Hold a gateway, a switch and its adapter in one 44.45 mm unit of a 19-inch rack, screwed to the front posts alone (M6, 465.1×31.75 mm; 450 mm between posts), rated 3 kg, indoors, 3,000 a year, within 250 mm depth. The gateway (141.8×127.6×30 mm; ports 61 mm left to 49 mm right of its middle, 13 to 24 mm up) and switch (203×76×33 mm; ports 85 mm either side, 7 to 24 mm up) face forward, take 30 N from plugs either way and come out by hand, while 3.6 mm ties hold the adapter (74×76×28.5 mm) and two 3.6 mm leads, one reaching the front from behind with a 12×6.5 mm plug. From the front's middle, foot and face, a 14.5×16.1 mm socket sits flush, underside at x −20.5, z 17.5, on a 26×1.2 mm plate with a 16 mm foot tab, 8.8 mm back.

One blank of 1.5 mm DC01 steel makes the whole carrier: laser-cut, folded on a press brake, welded at the front corners and powder coated. 

The load hangs from the front, so the 19 mm side walls rise to full height there and are welded to the ears. The panel's windows are lower than the cases and stop them going forward. Two hooks guide each case with 0.5 mm a side and reach 8 mm over it.

Behind each case lies a floor tongue on two 2.5 mm webs. A thumb bends it up 10 degrees as a prop and presses it flat again, so no tool is needed.

Ties run through six raised lugs, clear of the next unit. A 15 x 10 mm floor hole passes the lead's plug, and a slot takes its cord to a panel notch. A floor slot and a flange notch locate the socket's plate. At 3 kg the rear edge may sag over 1 mm, into the next unit.

CAD program (FreeCAD, mm):

```python
"""Chassis. Cut and folded from one blank. As it leaves the brake (fitted=False) its front corners are open and its retainers flat."""

import math
import FreeCAD as App
import Part
from FreeCAD import Vector

T, R = 1.5, 1.5  # thickness; inside radius of every bend
RO = R + T
SLIT, CORNER = 1.5, 2  # width of reliefs and lancing cuts; radius of free corners
PANEL_W, HEIGHT, DEPTH = 482.6, 43.7, 217
HOLES_X, HOLES_Z, OVAL_L, OVAL_D = 465.1, 31.75, 10.5, 7
BODY_W, WALL_H = 443, 19
WALL_X, FLOOR_W = BODY_W / 2 - T, BODY_W - 2 * RO
FLANGE, WING_W, WING_D, WING_OVER = 10, 15, 15, 1  # a wing stands out past its wall, with a round lead-in for the finger
FINGER_Y, FINGER_GAP = 7, 0.75  # each wall's finger swings in between the ear and a wing, with room for a degree either way in the panel's bend
WALL_Y, WALL_STEP = 4.5, 25  # below the step the wall keeps clear of the ear in the flat; above it, it is welded to the ear
GUSSET_Y, GUSSET_Z = 22, 40
WALL_BEND_Y = 17  # the walls' bends begin behind the wings
OPENING, OPENING_AT = (104, 64), (42, 167.5)
HANGER, HANGER_AT = (7, 7), (8, 211.5)
PLAY = 0.5
HEADROOM = 1
GATEWAY = (141.8, 127.6, 30)
SWITCH = (203, 76, 33)
GATEWAY_X, SWITCH_X = -WALL_X + PLAY + GATEWAY[0] / 2, WALL_X - PLAY - SWITCH[0] / 2
GATEWAY_WINDOW, SWITCH_WINDOW = (120, 20.5), (172, 22.5)  # cut right out: both bays are in use, and push-out blanks for an empty one are left off
GATEWAY_WINDOW_AT, SWITCH_WINDOW_AT = (-151, 19.5), (SWITCH_X, 18.5)
GATEWAY_VENT, SWITCH_VENT, VENT_R = (60, 80), (50, 40), 3
HOOK_W, HOOK_REACH, GATEWAY_HOOK_Y, SWITCH_HOOK_Y = 30, 10, 85, 29.5
HOOK_OPENING = 60  # an inner hook's tongue, and room for the die at its tip
HEEL_L, HEEL_H = 19, 10  # a low guide behind the switch's inner hook lines the case up where it is set down
RETAINER_W, RETAINER_L, RETAINER_RISE = 24, 40, 10  # a tongue of the floor, pushed up by thumb until its tip props the case, and pressed flat to free it
WEB_W, WEB_L = 2.5, 8
BAYS = {"gateway": (GATEWAY_X, GATEWAY, GATEWAY_HOOK_Y, GATEWAY_VENT), "switch": (SWITCH_X, SWITCH, SWITCH_HOOK_Y, SWITCH_VENT)}
KEY_X, KEY_Z = -20.5, 17.5  # middle and underside of the nose
NOSE_W, NOSE_H, NOSE_L, KEY_PLAY = 14.5, 16.1, FLANGE, 0.2
NOSE_BESIDE, NOSE_UNDER, NOSE_OVER = 0.3, 0.5, 1  # room in the panel: the nose rises 0.6 as it swings in
BRACKET_W = 26
BRACKET_T = 1.2  # a keystone latches on a plate of 1.2 to 1.6, powder included
BRACKET_Y, BRACKET_TAB_W = NOSE_L - BRACKET_T / 2, 16  # its tab stands in a slot of the floor
NOTCH_X, NOTCH_W, NOTCH_H = -69.5, 7, 8
KEYHOLE, KEYHOLE_Y = (15, 10), 14  # lets the gateway's plug through the floor before the tray goes into the rack
TIE_SLOT, TIE_BRIDGE, REAR_TIE_AT = (10, 8), 10, (-47, 187)  # a spare pair of slots
ADAPTER = (74, 76, 28.5)
ADAPTER_AT = (132, 167)
TIE_PITCH = 40.5
LUG_W, LUG_H, LUG_OPENING, EYE_W = 15, 9, 20, 7  # the ties pass through lugs lanced up from the floor, so that nothing hangs into the unit below
LUG_SPAN = ADAPTER[1] + 2 * PLAY
GATEWAY_LUG, SPARE_LUG = ((-55, 38, 0), -90), ((-10, 62, 0), 90)  # position, and turn about z
ADAPTER_TIES = [ADAPTER_AT[0] - TIE_PITCH / 2, ADAPTER_AT[0] + TIE_PITCH / 2]
LUGS = [GATEWAY_LUG, SPARE_LUG, *[((x, ADAPTER_AT[1] + side * LUG_SPAN / 2, 0), turn) for x in ADAPTER_TIES for side, turn in ((-1, 0), (1, 180))]]


def place(part, position, turn=0):
    """Turn a part about z, then move it from the origin to its position."""
    return part.rotated(Vector(0, 0, 0), Vector(0, 0, 1), turn).translated(Vector(*position))


def plate(width, length, x=0, y=0):
    """A flat plate centred on (x, y), with sharp corners."""
    return Part.makeBox(width, length, T, Vector(x - width / 2, y - length / 2, 0))


def rounded(width, length, radius):
    """A flat plate centred on the origin, with round corners."""
    blank = plate(width, length)
    return blank.makeFillet(radius, [e for e in blank.Edges if e.BoundBox.ZLength > T / 2])


def slot(length, width):
    """A flat plate centred on the origin, with half-round ends; it runs along x."""
    r = width / 2
    x = length / 2 - r
    outline = Part.Wire([
        Part.LineSegment(Vector(-x, -r, 0), Vector(x, -r, 0)).toShape(),
        Part.Arc(Vector(x, -r, 0), Vector(x + r, 0, 0), Vector(x, r, 0)).toShape(),
        Part.LineSegment(Vector(x, r, 0), Vector(-x, r, 0)).toShape(),
        Part.Arc(Vector(-x, r, 0), Vector(-x - r, 0, 0), Vector(-x, -r, 0)).toShape(),
    ])
    return Part.Face(outline).extrude(Vector(0, 0, T))


def bend(centre, along, start, length):
    """A right-angle bend about an axis through centre: a quarter turn about 'along', from the side 'start'."""
    centre, along, start = Vector(*centre), Vector(*along), Vector(*start)
    near, far = centre - along * (length / 2), centre + along * (length / 2)
    section = Part.makePolygon([near + start * R, far + start * R, far + start * RO, near + start * RO, near + start * R])
    return Part.Face(section).revolve(centre, along, 90)


def lance(width, length):
    """The cut round a tongue that runs from the origin along y, with round reliefs at its root."""
    opening = Part.makeBox(width + 2 * SLIT, length + SLIT, T, Vector(-width / 2 - SLIT, 0, 0))
    return opening.multiFuse([Part.makeCylinder(SLIT / 2, T, Vector(side * (width + SLIT) / 2, 0, 0)) for side in (-1, 1)])


def tongue(width, length):
    """A tab that runs from the origin along y, its free corners rounded."""
    tab = Part.makeBox(width, length, T, Vector(-width / 2, 0, 0))
    return tab.makeFillet(CORNER, [e for e in tab.Edges if e.BoundBox.ZLength > T / 2 and e.CenterOfMass.y > length / 2])


def upright(width, height):
    """A tongue that stands on top of a bend and faces y at the origin; its height is taken from the floor's underside."""
    return tongue(width, height - RO).rotated(Vector(0, 0, 0), Vector(1, 0, 0), 90).translated(Vector(0, 0, RO))


def lug():
    """A tie lug that faces y at the origin and is lanced from that side; its eye is cut through the bend."""
    hoop = upright(LUG_W, LUG_H)
    for side in -1, 1:
        hoop = hoop.fuse(bend((side * (LUG_W + EYE_W) / 4, -RO, RO), (1, 0, 0), (0, 0, -1), (LUG_W - EYE_W) / 2))
    return hoop


def retainer(raised):
    """A tongue on two webs that runs from the origin along y; raised, the webs curve up evenly."""
    centre = Vector(0, 0, T / 2 + WEB_L / math.radians(RETAINER_RISE))
    web_x = (RETAINER_W - WEB_W) / 2
    tab = tongue(RETAINER_W, RETAINER_L - WEB_L)
    if raised:
        tab = tab.rotated(centre, Vector(1, 0, 0), RETAINER_RISE)
    else:
        tab = tab.translated(Vector(0, WEB_L, 0))
    for x in -web_x, web_x:
        x0, x1 = x - WEB_W / 2, x + WEB_W / 2
        section = Part.Face(Part.makePolygon([Vector(x0, 0, 0), Vector(x0, 0, T), Vector(x1, 0, T), Vector(x1, 0, 0), Vector(x0, 0, 0)]))
        if raised:
            web = section.revolve(centre, Vector(1, 0, 0), RETAINER_RISE)
        else:
            web = section.extrude(Vector(0, WEB_L, 0))
        tab = tab.fuse(web)
    return tab


def retainer_root(case):
    """The y at which a retainer's webs leave the floor."""
    return T + case[1] + PLAY + RETAINER_L


fitted = True

# Floor
chassis = Part.makeBox(FLOOR_W, DEPTH - RO, T, Vector(-FLOOR_W / 2, RO, 0))
chassis = chassis.cut(plate(NOTCH_W, KEYHOLE_Y, NOTCH_X, KEYHOLE_Y / 2))
chassis = chassis.cut(plate(BRACKET_TAB_W + 2 * KEY_PLAY, BRACKET_T + 2 * KEY_PLAY, KEY_X, BRACKET_Y))
for size, at in (OPENING, OPENING_AT), (HANGER, HANGER_AT), (KEYHOLE, (NOTCH_X, KEYHOLE_Y)):
    chassis = chassis.cut(place(rounded(*size, 1), (*at, 0)))
for side in -1, 1:
    tie_x = REAR_TIE_AT[0] + side * (TIE_BRIDGE + TIE_SLOT[0]) / 2
    chassis = chassis.cut(place(rounded(*TIE_SLOT, 1), (tie_x, REAR_TIE_AT[1], 0)))
for x, case, _, vent in BAYS.values():
    chassis = chassis.cut(place(rounded(*vent, VENT_R), (x, T + case[1] / 2, 0)))
for position, turn in LUGS:
    chassis = chassis.cut(place(lance(LUG_W, LUG_OPENING).translated(Vector(0, -RO, 0)), position, turn))
for position, turn in LUGS:
    chassis = chassis.fuse(place(lug(), position, turn))

# Panel with its ears, drawn flat and then stood up
nose_room = NOSE_UNDER + NOSE_H + NOSE_OVER
panel = place(rounded(PANEL_W, HEIGHT, CORNER), (0, HEIGHT / 2, 0))
for x in -1, 1:
    for y in -1, 1:
        panel = panel.cut(place(slot(OVAL_L, OVAL_D), (x * HOLES_X / 2, (HEIGHT + y * HOLES_Z) / 2, 0)))
for y in 0, HEIGHT:
    panel = panel.cut(plate(FLOOR_W, 2 * RO, 0, y))
    for side in -1, 1:
        panel = panel.cut(place(slot(2 * RO + SLIT, SLIT), (side * (FLOOR_W + SLIT) / 2, y, 0), 90))
panel = panel.cut(plate(NOSE_W + 2 * NOSE_BESIDE, nose_room, KEY_X, KEY_Z - NOSE_UNDER + nose_room / 2))
panel = panel.cut(place(slot(2 * NOTCH_H, NOTCH_W), (NOTCH_X, 0, 0), 90))
for window, at in (GATEWAY_WINDOW, GATEWAY_WINDOW_AT), (SWITCH_WINDOW, SWITCH_WINDOW_AT):
    panel = panel.cut(place(rounded(*window, 1), (*at, 0)))
chassis = chassis.fuse(panel.rotated(Vector(0, 0, 0), Vector(1, 0, 0), 90).translated(Vector(0, T, 0)))
for x0, x1 in (-FLOOR_W / 2, NOTCH_X - NOTCH_W / 2), (NOTCH_X + NOTCH_W / 2, FLOOR_W / 2):
    chassis = chassis.fuse(bend(((x0 + x1) / 2, RO, RO), (1, 0, 0), (0, -1, 0), x1 - x0))

# Top flange, with a wing at each end and a notch that locates the keystone bracket
flange = Part.makeBox(FLOOR_W, FLANGE - RO, T, Vector(-FLOOR_W / 2, RO, 0))
wing_y = FINGER_Y + FINGER_GAP
for side in -1, 1:
    wing = rounded(WING_W, WING_D - wing_y, WING_OVER)
    flange = flange.fuse(place(wing, (side * (BODY_W / 2 + WING_OVER - WING_W / 2), (wing_y + WING_D) / 2, 0)))
flange = flange.cut(plate(BRACKET_W + 2 * KEY_PLAY, BRACKET_T + 2 * KEY_PLAY, KEY_X, BRACKET_Y))
flange = flange.translated(Vector(0, 0, HEIGHT - T))
chassis = chassis.fuse(bend((0, RO, HEIGHT - RO), (1, 0, 0), (0, 0, 1), FLOOR_W)).fuse(flange)

# Side walls, each with a gusset and a finger at the front
for side in -1, 1:
    outline = [(WALL_Y, RO), (DEPTH, RO), (DEPTH, WALL_H), (GUSSET_Y, WALL_H), (FINGER_Y, GUSSET_Z), (FINGER_Y, HEIGHT),
               (T + FINGER_GAP, HEIGHT), (T + FINGER_GAP, WALL_STEP), (WALL_Y, WALL_STEP), (WALL_Y, RO)]
    wall = Part.Face(Part.makePolygon([Vector(side * WALL_X, y, z) for y, z in outline])).extrude(Vector(side * T, 0, 0))
    wall = wall.makeFillet(CORNER, [e for e in wall.Edges if e.CenterOfMass.y > DEPTH - 0.01 and e.CenterOfMass.z > WALL_H - 0.01])
    if fitted:  # TIG, in a jig that holds the panel square: a seam down the back of the ear, and a tack to the wing
        weld_x = side * (WALL_X + T / 2) - T / 2
        wall = wall.fuse(Part.makeBox(T, FINGER_GAP, HEIGHT - WALL_STEP, Vector(weld_x, T, WALL_STEP)))
        wall = wall.fuse(Part.makeBox(T, FINGER_GAP, T, Vector(weld_x, FINGER_Y, HEIGHT - T)))
    chassis = chassis.fuse(
        bend((side * FLOOR_W / 2, (WALL_BEND_Y + DEPTH) / 2, RO), (0, -side, 0), (0, 0, -1), DEPTH - WALL_BEND_Y)
    ).fuse(wall)

for x, case, hook_y, _ in BAYS.values():
    # Two hooks guide the case and reach over it: the outer one rises from the wall, the inner one is lanced from under the case
    top, heel = T + case[2] + HEADROOM + T, HEEL_L if case is SWITCH else 0
    for side in -1, 1:
        face = x + side * (case[0] / 2 + PLAY)
        if side * x < 0:
            heel_y = hook_y + heel / 2
            chassis = (
                chassis.cut(place(lance(HOOK_W + heel, HOOK_OPENING), (face + side * RO, heel_y, 0), 90 * side))
                .fuse(bend((face + side * RO, heel_y, RO), (0, side, 0), (0, 0, -1), HOOK_W + heel))
                .fuse(place(upright(HOOK_W + heel, HEEL_H), (face, heel_y, 0), 90 * side))
            )
        post = Part.makeBox(T, HOOK_W, top - 2 * RO, Vector(face + side * T / 2 - T / 2, hook_y - HOOK_W / 2, RO))
        chassis = (
            chassis.fuse(post)
            .fuse(bend((face - side * R, hook_y, top - RO), (0, side, 0), (0, 0, 1), HOOK_W))
            .fuse(place(tongue(HOOK_W, HOOK_REACH - RO), (face - side * R, hook_y, top - T), 90 * side))
        )

    # Retainer: it points forward at the back of the case, and stays where it is put
    root = (x, retainer_root(case), 0)
    chassis = chassis.cut(place(lance(RETAINER_W, RETAINER_L), root, 180)).fuse(place(retainer(raised=fitted), root, 180))

result = chassis.removeSplitter()
Part.show(result)
```
